- Three cables lie in a loop on the bench beside a router and follow its gantry. This part holds the loop's fixed end.
- Datum: bench level in the outer face of the base's rear member, x to the right, y to the rear.
- The member has a slot at z = 15 for M5 nuts. A notch in it ends at x = -19. A screw head above reaches down to z = 25 at x = -3.
- The gantry's upright passes over at x = 26 to 52, with its underside at z = 10. Its screw heads reach x = 60.
- The cable clip needs an M5 thread at x = 104, y = 20, outside that track.
- Load: the drag of the cables.
- Annual quantity: 500.

The clip lies beyond the upright's track, so the part must pass under it with less than 10 mm of height. A flat steel arm does that. It is 3 mm S235, laser cut, bent once, tapped and zinc plated.

The arm lies 1 mm above the bench, so its top is at 4 mm and the upright clears it by 6 mm. If someone leans on it, it comes to rest on the bench after 1 mm. It is 22 mm wide and reaches to x = 128, past the clip's thread.

The foot is bent up against the member with a 3 mm inner radius. It is 36 mm wide, which keeps it 1 mm clear of the notch and 8 mm clear of the upright. It ends at z = 22, 3 mm below the screw head. Two M5 screws, 20 mm apart, hold it in the slot and stop it from turning when the cables pull.

CAD program (FreeCAD, mm):

```python
"""Cable anchor. A flat arm that the right upright passes over, with a foot bent up against the rear member.."""

import math
import FreeCAD as App
import Part
from FreeCAD import Vector

SIDES = (-1, 1)
CLEAR = {3: 3.4, 4: 4.5, 5: 5.5, 6: 6.6}  # clearance holes
MEMBER_H = 60
MEMBER_SLOT_Z = 15
Y_Z = MEMBER_H / 2
BRACKET_R = 3
ANCHOR_FOOT = 36
ANCHOR_H = 22
ANCHOR_T = 3
ANCHOR_LOW = 1
ANCHOR_R = 3
ANCHOR_REACH, ANCHOR_ARM, ANCHOR_TAP = 128, (9, 31), (104, 20)
ANCHOR_SCREWS = [(s * 10, Y_Z - MEMBER_SLOT_Z) for s in SIDES]


def anchor_arm(start):
    """The anchor's outline in the flat, from y = start on."""
    half, (near, far) = ANCHOR_FOOT / 2, ANCHOR_ARM
    r = BRACKET_R
    c = r * (1 - math.sqrt(0.5))
    a = Vector(-half, start, 0)
    b = Vector(ANCHOR_REACH - r, near, 0)
    d = Vector(ANCHOR_REACH, near + r, 0)
    e = Vector(ANCHOR_REACH, far - r, 0)
    f = Vector(ANCHOR_REACH - r, far, 0)
    g = Vector(-half + r, far, 0)
    h = Vector(-half, far - r, 0)
    edges = [
        Part.LineSegment(a, Vector(half, start, 0)),
        Part.LineSegment(Vector(half, start, 0), Vector(half, near, 0)),
        Part.LineSegment(Vector(half, near, 0), b),
        Part.Arc(b, Vector(ANCHOR_REACH - c, near + c, 0), d),
        Part.LineSegment(d, e),
        Part.Arc(e, Vector(ANCHOR_REACH - c, far - c, 0), f),
        Part.LineSegment(f, g),
        Part.Arc(g, Vector(-half + c, far - c, 0), h),
        Part.LineSegment(h, a),
    ]
    return Part.Face(Part.Wire([edge.toShape() for edge in edges]))


def bent_strip(points, t, r):
    """The section of a sheet whose middle line runs through the points."""
    start, corner, end = points
    u = (start - corner).normalize()
    v = (end - corner).normalize()
    centre = corner + (u + v) * (r + t / 2)
    diagonal = (u + v).normalize()
    outer = [start - v * (t / 2), centre - v * (r + t), centre - u * (r + t), end - u * (t / 2)]
    inner = [end + u * (t / 2), centre - u * r, centre - v * r, start + v * (t / 2)]
    edges = [
        Part.LineSegment(outer[0], outer[1]),
        Part.Arc(outer[1], centre - diagonal * (r + t), outer[2]),
        Part.LineSegment(outer[2], outer[3]),
        Part.LineSegment(outer[3], inner[0]),
        Part.LineSegment(inner[0], inner[1]),
        Part.Arc(inner[1], centre - diagonal * r, inner[2]),
        Part.LineSegment(inner[2], inner[3]),
        Part.LineSegment(inner[3], outer[0]),
    ]
    return Part.Face(Part.Wire([edge.toShape() for edge in edges]))


bend, half = ANCHOR_R + ANCHOR_T, ANCHOR_FOOT / 2
arm = anchor_arm(bend).extrude(Vector(0, 0, ANCHOR_T))
arm.translate(Vector(0, 0, ANCHOR_LOW))

middle = ANCHOR_LOW + ANCHOR_T / 2
section = bent_strip(
    [Vector(-half, bend + 1, middle), Vector(-half, ANCHOR_T / 2, middle), Vector(-half, ANCHOR_T / 2, ANCHOR_H)],
    ANCHOR_T,
    ANCHOR_R,
)
foot = section.extrude(Vector(ANCHOR_FOOT, 0, 0))
anchor = arm.fuse(foot).removeSplitter()

tap = Part.makeCylinder(2.5, ANCHOR_T + 2, Vector(*ANCHOR_TAP, ANCHOR_LOW - 1))  # M5
anchor = anchor.cut(tap)
for x, z in ANCHOR_SCREWS:
    anchor = anchor.cut(Part.makeCylinder(CLEAR[5] / 2, ANCHOR_T + 2, Vector(x, -1, z), Vector(0, 1, 0)))

result = anchor
Part.show(result)
```
